The fixed half of a rotary water joint, under the roof of a mast box on a washing robot. 200 a year.

Datum: underside of the box's roof, on the swivel axis.
- Above: the bearing housing's 54 mm spigot reaches 4 mm below the datum. Four M5 screws on a 63 mm circle come down through the roof and end 10 mm below it.
- Turning stem: 15.8 mm across, ends 28 mm down, with two O-rings at 13 and 21 mm for a 16 mm bore. The shaft above it is 25 mm across and reaches 5 mm below the datum.
- Outlet: horizontal fitting, G1/4, thread 7 mm long, sealing under a 20 mm hexagon.
- Box: 64 mm high inside, open at two ends. The part should need no holding while the screws are started.
- Mains water at 10 bar. Leakage must never reach the bearings above.

The O-rings need their bore true to the stem, so the cap centres on the bearing housing's own spigot. That 54 mm recess and the 16 mm bore are turned in one chucking. The material is 6061 bar, anodised for the water.

A 76 mm flange, 12 mm thick, takes the four M5 threads. Below it a 38 mm body holds the bore, which runs 45 mm deep. The G1/4 port enters at 37 mm, under the stem's end, and a 24 mm spot face gives the hexagon a flat to seal on.

The cap is 63 mm tall, more than the port needs. In the 64 mm box it stands on the floor only 1 mm below its final place, where the screws can catch it and draw it up.

Water that passes both O-rings collects in the recess and leaves by two 3 mm weep holes, before it reaches the bearings.

The part in FreeCAD (millimetres):

```python
"""Water cap. Stands in the mast box until its screws draw it up onto the housing's spigot; the spindle's O-rings run in its bore."""

import math
import FreeCAD as App
import Part
from FreeCAD import Vector

G14, G14_PITCH = 13.16, 1.337  # ISO 228 G1/4
SWIVEL_D = 76
SWIVEL_PCD = 63
SPIGOT_D = 54
STEM_D = 16
WATER_FLANGE, WATER_BODY, WATER_END, WATER_RECESS, WATER_DEEP, PORT_Z = 12, 38, -63, 6, -45, -37  # from the cap's face
WEEP_D, WEEP_PCD = 3, 44  # what passes the O-rings drains here, below the bearing
PORT_FACE, PORT_THREAD = (24, 3), 12  # the fitting's seal bears on the face
CHAMFER = 1


def polar(radius, angle):
    return radius * math.cos(math.radians(angle)), radius * math.sin(math.radians(angle))


def circle_of(diameter, count, start=0):
    return [polar(diameter / 2, start + k * 360 / count) for k in range(count)]


def holes(shape, d, places, z0, z1):
    """Cut round holes along z at these places."""
    for x, y in places:
        shape = shape.cut(Part.makeCylinder(d / 2, z1 - z0, Vector(x, y, z0)))
    return shape


def port_hole(shape, d, x0, x1):
    """Cut a round hole along x on the port's axis."""
    return shape.cut(Part.makeCylinder(d / 2, x1 - x0, Vector(x0, 0, PORT_Z), Vector(1, 0, 0)))


SWIVEL_SCREWS = circle_of(SWIVEL_PCD, 4, 45)
WATER_PORT = WATER_BODY / 2 - PORT_FACE[1]  # x of the port's face

# Half section: radius, height
section = [
    (0, WATER_DEEP),
    (STEM_D / 2, WATER_DEEP),
    (STEM_D / 2, -WATER_RECESS - CHAMFER),
    (STEM_D / 2 + CHAMFER, -WATER_RECESS),
    (SPIGOT_D / 2, -WATER_RECESS),
    (SPIGOT_D / 2, -CHAMFER),
    (SPIGOT_D / 2 + CHAMFER, 0),
    (SWIVEL_D / 2, 0),
    (SWIVEL_D / 2, -WATER_FLANGE),
    (WATER_BODY / 2, -WATER_FLANGE),
    (WATER_BODY / 2, WATER_END + CHAMFER),
    (WATER_BODY / 2 - CHAMFER, WATER_END),
    (0, WATER_END),
]
profile = Part.makePolygon([Vector(r, 0, z) for r, z in section + section[:1]])
cap = Part.Face(profile).revolve(Vector(0, 0, 0), Vector(0, 0, 1), 360)

cap = holes(cap, WEEP_D, circle_of(WEEP_PCD, 2, 90), -WATER_FLANGE, 0)
cap = holes(cap, 5, SWIVEL_SCREWS, -WATER_FLANGE, 0)
cap = port_hole(cap, PORT_FACE[0], WATER_PORT, WATER_BODY / 2 + 1)  # runs 1 mm clear of the body
cap = port_hole(cap, round(G14 - G14_PITCH, 1), 0, WATER_PORT)
cap = port_hole(cap, G14, WATER_PORT - PORT_THREAD, WATER_PORT)

result = cap.removeSplitter()
Part.show(result)
```
